This piece carries two horizontal posts on an upright plate and lets a fitter set their height.

Measure from the upper post's axis, at the plate's front face.
- Plate: 8 mm thick, with a vertical slot 16 mm wide and 120 mm between its end centres. The slot's ends are to be the stops, with at least 45 mm of travel.
- Posts: 16 mm in diameter, the second 60 mm below. Each has a 10 mm spigot, 4.5 mm long, tapped M6 in its end.
- Behind the plate lies a loose bar with two 6.6 mm holes, 20 and 40 mm down.
- A 6 x 24 mm dowel midway between the posts must end 24.5 mm in front of the plate.
- Load: 121 N sideways, up to 151 mm in front of the plate.
- Indoor use, 200 a year.

The slot does the guiding, so the foot has a tongue on its back: 15.9 mm wide, 6 mm deep and 66 mm between end centres. That leaves 120 - 66 = 54 mm of travel. It is milled from 6061 flat bar.

The body is 34 mm wide and 9 mm thick. The side load makes 121 x 151 = 18 N m, which over half the width pulls the bar's screws with 1.1 kN, little for two M6 in threads that run right through.

Through body and tongue there are 15 mm for each post: a 5 mm seat in front, a 6.5 mm sink for the screw head behind, and 3.5 mm of metal between. The dowel's seat is reamed 8.5 mm deep, which puts its end at 24.5 mm. A small lip runs down one front edge, and the top end has an M3 thread.

CAD program (build123d, mm):

```python
"""Foot. Origin on the plate's face, on the upper post's axis."""

from build123d import *

PITCH = {3: 0.5, 4: 0.7, 5: 0.8, 6: 1.0}
CLEARANCE = {3: 3.4, 4: 4.5, 5: 5.5, 6: 6.6}
RUN_OUT = 3  # pitches of tap drill under a blind thread
PRESS = 0.02  # a dowel's seat is reamed so much under size, and has a flat floor that the dowel is pressed to
LEAD, SMALL_LEAD = 0.5, 0.3  # lead-in chamfers of bores and spigots, and of small or short seats
SLOT_W = 16
POST_PITCH = 60
POST_SEAT = 10
POST_SEAT_DEEP = 5
FOOT_W, FOOT_T, FOOT_END, FOOT_R = 34, 9, 10, 2
LIP_W, LIP_H = 3, 2.5
TONGUE_L, TONGUE_H, TONGUE_PLAY = 66, 6, 0.1  # between its ends' centres
FOOT_SINK_D, FOOT_SINK = 11, 6.5
FOOT_SCREW_X, FOOT_SCREW_SINK_D, FOOT_SCREW_SINK, FOOT_SCREW_THREAD = 12, 6, 3, 8
STOP_D = 6
STOP_SEAT = 8.5
BAR_PITCH = 20
POST_ZS = [0, -POST_PITCH]
BAR_ZS = [-(POST_PITCH - BAR_PITCH) / 2, -(POST_PITCH + BAR_PITCH) / 2]
DOWN = (Align.CENTER, Align.CENTER, Align.MAX)
TO_FRONT = (90, 0, 0)
TO_REAR = (-90, 0, 0)


def hole(d, depth, lead=0):
    Cylinder(d / 2, depth, align=DOWN, mode=Mode.SUBTRACT)
    if lead:
        countersink(d, d + 2 * lead)


def countersink(d, mouth):
    Cone(d / 2, mouth / 2, (mouth - d) / 2, align=DOWN, mode=Mode.SUBTRACT)


def tap_drill(m):
    return round(m - PITCH[m], 2)


def drill_depth(m, thread):
    return thread + RUN_OUT * PITCH[m]


def tapped(m, thread, drilled=None):
    hole(m, thread)
    hole(tap_drill(m), drilled or drill_depth(m, thread))


def on(turn, *points):
    """Locations at the points, on a face that looks the way of turn."""
    return Locations(*[Location(point, turn) for point in points])


with BuildPart() as foot:
    with BuildSketch(Plane.XY.offset(FOOT_END)):
        Polygon((-FOOT_W / 2, 0), (-FOOT_W / 2, -FOOT_T - LIP_H), (LIP_W - FOOT_W / 2, -FOOT_T - LIP_H), (LIP_W - FOOT_W / 2, -FOOT_T),
                (FOOT_W / 2, -FOOT_T), (FOOT_W / 2, 0), align=None)
    extrude(amount=TONGUE_L + 2 * FOOT_END, dir=(0, 0, -1))
    fillet(foot.edges().filter_by(Axis.Y).filter_by(lambda edge: edge.length > FOOT_T - 1), FOOT_R)
    with BuildSketch(Plane.XZ):
        with Locations((0, -TONGUE_L / 2)):
            SlotCenterToCenter(TONGUE_L, SLOT_W - TONGUE_PLAY, rotation=90)
    extrude(amount=-TONGUE_H)
    chamfer(foot.edges().group_by(Axis.Y)[-1], LEAD)
    with on(TO_FRONT, *[(0, -FOOT_T, z) for z in POST_ZS]):
        hole(POST_SEAT, POST_SEAT_DEEP, LEAD)
    with on(TO_FRONT, (0, -FOOT_T, -POST_PITCH / 2)):
        hole(STOP_D - PRESS, STOP_SEAT, SMALL_LEAD)
    with on(TO_REAR, *[(0, TONGUE_H, z) for z in POST_ZS]):
        hole(FOOT_SINK_D, FOOT_SINK)
        hole(CLEARANCE[6], TONGUE_H + FOOT_T)
    with on(TO_REAR, *[(0, TONGUE_H, z) for z in BAR_ZS]):
        hole(6, TONGUE_H + FOOT_T)  # M6
    with Locations((FOOT_SCREW_X, -FOOT_T / 2, FOOT_END)):
        hole(FOOT_SCREW_SINK_D, FOOT_SCREW_SINK)
        tapped(3, FOOT_SCREW_SINK + FOOT_SCREW_THREAD)

result = foot.part
```
